- Covers the right half of a small spraying helicopter: keeps spray and wash water off engine and electronics, and lets engine heat out.
- Datum: mast axis x = 0, aft positive; centre plane y = 0; ground z = 0. Sizes in mm.
- Meets the left half at y = 0, over straps bonded inside.
- Hangs on three posts with 7 mm necks in rubber grommets (9.9 mm body), at (−122, 222, 372), (165, 154.5, 355) and (272, 134.6, 238).
- A spark-plug cap reaches y = 198 at x = −165, z = 267.
- A spray tank stands from x = −88 to 116, outward from y = 144; its cap tops out at z = 429.
- The radiator's air duct, 184 wide in all, lies under the nose from x = −620 to −250 and must breathe.
- The mast controls need a 200 mm opening about x = 10.
- Landing legs cross underneath at x = −250 to −200 and 235 to 285, their tops at z = 208.
- The lagged silencer lies across the nose about x = −370, z = 333, and ends at y = 124.
- The tail boom, 45 mm thick about z = 385, leaves at the back; a compass stands on it from x = 515.
- Loads: downwash and handling. Sunlight. 300 a year.

The shell carries only air and handling loads, so a 2 mm skin is enough. ASA stands sunlight, and at 300 a year a forming tool costs far less than an injection mould. Parting at the centre plane leaves a half that draws off its tool sideways. Its edge stops 0.2 mm short of that plane, so the two halves never fight.

The cheek swells to about 223 mm from the centre, which leaves some 19 mm inside beyond the plug cap. Four slots, 88 mm long, sit high on the cheek where hot air collects. But the panel they pierce lies only 37° from level, right above the plug cap and cylinder head, so through bare slots rain and wash water would fall onto the engine. A splash tray of 2 mm ASA therefore lies under them, 100 mm long and 86 mm wide, bonded to the skin by its end webs. It is parallel to the panel and 12 mm below it at mid-length. Both long edges stay open and leave the air about 20 cm², as much as the slots. The lower one ends at y = 210, so that water runs off 12 mm beyond the plug cap. The upper one stands at z = 440, level with the top of the highest slot; a tray 65 mm wide would end 13 mm lower, and a hose played from the side would shoot over it at the electronics. The left half has the same slots over the other plug cap, and needs the same tray, mirrored. The tank gets a window from x = −102 to 126 and up to z = 438, clear of it by 14, 10 and 9 mm. The intake is cut to 95 mm from the centre, just wider than the duct, and the mast opening is 210 mm. Three 10 mm holes take the grommets. All openings are routed after forming, then the tray is bonded in and the shell is painted.

The part in CadQuery (millimetres):

```python
"""Right shell."""

import math
import cadquery as cq

SHELL = [(-637, 406, 14, 402, 18, 384, 19, 362, 15, 325),
         (-630, 412, 37, 406, 42, 385, 43, 361, 36, 324),
         (-610, 425, 57, 415, 64, 388, 66, 360, 57, 323),
         (-570, 444, 72, 432, 82, 394, 85, 360, 76, 321),
         (-480, 482, 86, 467, 100, 410, 111, 368, 103, 312),
         (-400, 511, 97, 494, 115, 424, 140, 378, 132, 290),
         (-315, 537, 106, 518, 132, 436, 178, 388, 172, 250),
         (-240, 556, 114, 536, 146, 444, 215, 394, 209, 210),
         (-215, 562, 116, 541, 149, 446, 221, 395, 215, 203),
         (-150, 576, 122, 553, 155, 448, 223, 396, 217, 200),
         (-95, 583, 126, 560, 158, 448, 222, 396, 216, 198),
         (10, 588, 129, 565, 160, 448, 186, 390, 178, 190),
         (115, 586, 128, 563, 157, 448, 160, 370, 152, 185),
         (190, 580, 124, 558, 150, 446, 153, 355, 146, 185),
         (270, 568, 114, 548, 137, 442, 140, 345, 133, 185),
         (355, 548, 98, 530, 116, 438, 118, 360, 110, 255),
         (440, 516, 72, 502, 85, 432, 85, 385, 76, 320),
         (520, 475, 38, 466, 46, 428, 46, 398, 40, 352)]
SHELL_WALL, SHELL_SEAM, SHELL_END = 2, 0.2, 510
FRONT_HEM = [(-645, 337), (-608, 336), (-560, 347), (-465, 338), (-360, 304), (-285, 264), (-228, 229)]
REAR_HEM = [(278, 210), (335, 281), (415, 338), (SHELL_END, 372)]
TANK_WINDOW = (-102, 126, 438)  # front, back, top
MAST_OPENING = (10, 105)  # centre x, radius
INTAKE = [(-622, 0), (-622, 47, 48), (-520, 73, 400), (-430, 87, 600), (-345, 95, 300), (-288, 91, 60), (-254, 76, 10), (-254, 58, 10), (-283, 28, 40), (-283, 0)]
LOUVRES, LOUVRE_X, LOUVRE_LENGTH = ((405, 8), (417, 5.2), (427, 5.2), (437, 5.2)), -166, 88  # z and width of each
SPLASH_TRAY = (-216, -116, (141, 440), (210, 388))  # front, back, y and z of the upper and the lower edge
SHELL_POSTS = {"Front": (-122, 222, 372), "Middle": (165, 154.5, 355), "Rear": (272, 134.6, 238)}  # mid wall


def intake():
    """The intake's cutter; its corners are (x, y) or (x, y, radius)."""
    path = cq.Workplane("XY", origin=(0, 0, 395)).moveTo(*INTAKE[0])
    for before, corner, after in zip(INTAKE, INTAKE[1:-1], INTAKE[2:]):
        p, r = cq.Vector(*corner[:2]), corner[2]
        a = (cq.Vector(*before[:2]) - p).normalized()
        b = (cq.Vector(*after[:2]) - p).normalized()
        half = a.getAngle(b) / 2
        start, end = p + a * (r / math.tan(half)), p + b * (r / math.tan(half))
        middle = p + (a + b).normalized() * (r / math.sin(half) - r)
        path = path.lineTo(start.x, start.y).threePointArc((middle.x, middle.y), (end.x, end.y))
    return path.lineTo(*INTAKE[-1]).close().extrude(615 - 395)


def between(rows, x):
    """The row at x, on smooth curves that never overshoot the given rows."""
    rates = [[(v - u) / (b[0] - a[0]) for u, v in zip(a, b)] for a, b in zip(rows, rows[1:])]
    slopes = [rates[0], *([2 * p * q / (p + q) if p * q > 0 else 0 for p, q in zip(a, b)] for a, b in zip(rates, rates[1:])), rates[-1]]
    k = max([0] + [i for i, row in enumerate(rows[:-1]) if row[0] <= x])
    h = rows[k + 1][0] - rows[k][0]
    t = (x - rows[k][0]) / h
    return [(1 + 2 * t) * (1 - t) ** 2 * a + t * (1 - t) ** 2 * h * p + t * t * (3 - 2 * t) * b + t * t * (t - 1) * h * q
            for a, b, p, q in zip(rows[k], rows[k + 1], slopes[k], slopes[k + 1])]


def shell_poles(x):
    """Poles of the shell's half section at x: crowned panels between rounded creases."""
    _, top, *rest = between(SHELL, x)
    corners = [cq.Vector(x, 0, top), *(cq.Vector(x, y, z) for y, z in zip(rest[::2], rest[1::2])), cq.Vector(x, 0, rest[7] - rest[6] / 8)]
    poles = [corners[0]]
    for a, b, crown, near in zip(corners, corners[1:], (0.03, 0.03, 0, 0.005, 0), (0.25, 0.25, 0.25, 0.12, 0.2)):
        bulge = cq.Vector(0, a.z - b.z, b.y - a.y) * crown
        poles += [a + (b - a) * near + bulge, b + (a - b) * near + bulge, b]
    return poles


def section(poles):
    """A closed wire: the uniform cubic B-spline of 16 poles, and a line between its ends."""
    # the curve's points at its knots, which with the end tangents define it
    knots = [poles[0],
             poles[1] * (1 / 4) + poles[2] * (7 / 12) + poles[3] * (1 / 6),
             *((a + b * 4 + c) * (1 / 6) for a, b, c in zip(poles[2:-4], poles[3:-3], poles[4:-2])),
             poles[-4] * (1 / 6) + poles[-3] * (7 / 12) + poles[-2] * (1 / 4),
             poles[-1]]
    tangents = [(poles[1] - poles[0]) * 3, (poles[-1] - poles[-2]) * 3]
    curve = cq.Edge.makeSpline(knots, tangents=tangents, parameters=[float(i) for i in range(14)], scale=False)
    return cq.Wire.assembleEdges([curve, cq.Edge.makeLine(poles[-1], poles[0])])


def shell_body(wall=0):
    """The right half of the fuselage as a solid, or the room inside a wall."""
    stations = [-637, -633, -624, -608, -580, -540, -495, -445, -395, -345, -300, -265, -240, -218, -190, -150,
                -105, -55, 0, 55, 110, 165, 220, 275, 330, 380, 430, 475, 520]
    sections = []
    for x in stations:
        poles, fore, aft = shell_poles(x), shell_poles(x - 0.5), shell_poles(x + 0.5)
        normals = [(poles[min(i + 1, 15)] - poles[max(i - 1, 0)]).cross(aft[i] - fore[i]).normalized() for i in range(16)]
        shift = wall * normals[7].x
        points = [p + n * wall + (a - f) * (shift - wall * n.x) for p, n, f, a in zip(poles, normals, fore, aft)]
        for end, inner in ((0, 1), (-1, -2)):
            points[end] += (points[inner] - points[end]) * (points[end].y / (points[end].y - points[inner].y))
        sections.append(section(points))
    return cq.Workplane(obj=cq.Solid.makeLoft(sections))


def shell_side():
    """What stays of the shell, seen from the side."""
    front, back, top = TANK_WINDOW
    side = (
        cq.Workplane("XZ", origin=(0, SHELL_SEAM, 0))
        .moveTo(*FRONT_HEM[0])
        .spline(FRONT_HEM[1:], includeCurrent=True)
        .lineTo(front, FRONT_HEM[-1][1])
        .lineTo(front, top - 18)
        .tangentArcPoint((18, 18))
        .lineTo(back - 18, top)
        .tangentArcPoint((18, -18))
        .lineTo(back, REAR_HEM[0][1])
        .lineTo(*REAR_HEM[0])
        .spline(REAR_HEM[1:], includeCurrent=True)
        .lineTo(SHELL_END, 620)
        .lineTo(FRONT_HEM[0][0], 620)
        .close()
    )
    for z, width in LOUVRES:
        side = side.moveTo(LOUVRE_X, z).slot2D(LOUVRE_LENGTH, width)
    return side.pushPoints([(x, z) for x, _, z in SHELL_POSTS.values()]).circle(5).extrude(-260)


def splash_tray():
    """Leads water from the louvres past the plug cap; its end webs are bonded to the skin."""
    front, back, *edges = SPLASH_TRAY

    def slab(low, high, start, end):
        points = [(y, z + low) for y, z in edges] + [(y, z + high) for y, z in edges[::-1]]
        return cq.Workplane("YZ", origin=(start, 0, 0)).polyline(points).close().extrude(end - start)

    return (
        slab(-2.5, 25, front, back)  # 2.5 upright is 2 across the sloping sheet
        .cut(slab(0, 25, front + SHELL_WALL, back - SHELL_WALL))
        .intersect(shell_body(SHELL_WALL / 2))  # the webs end within the skin
    )


def make_right_shell():
    skin, room = shell_body(), shell_body(SHELL_WALL).translate((0, -0.05, 0))
    mast = cq.Workplane("XY", origin=(MAST_OPENING[0], 0, 520)).circle(MAST_OPENING[1]).extrude(100)
    return (
        skin.cut(room)
        .intersect(shell_side())
        .union(splash_tray())  # after the louvres are cut, so that they don't pierce it
        .cut(intake())
        .cut(mast)
    )


result = make_right_shell()
```
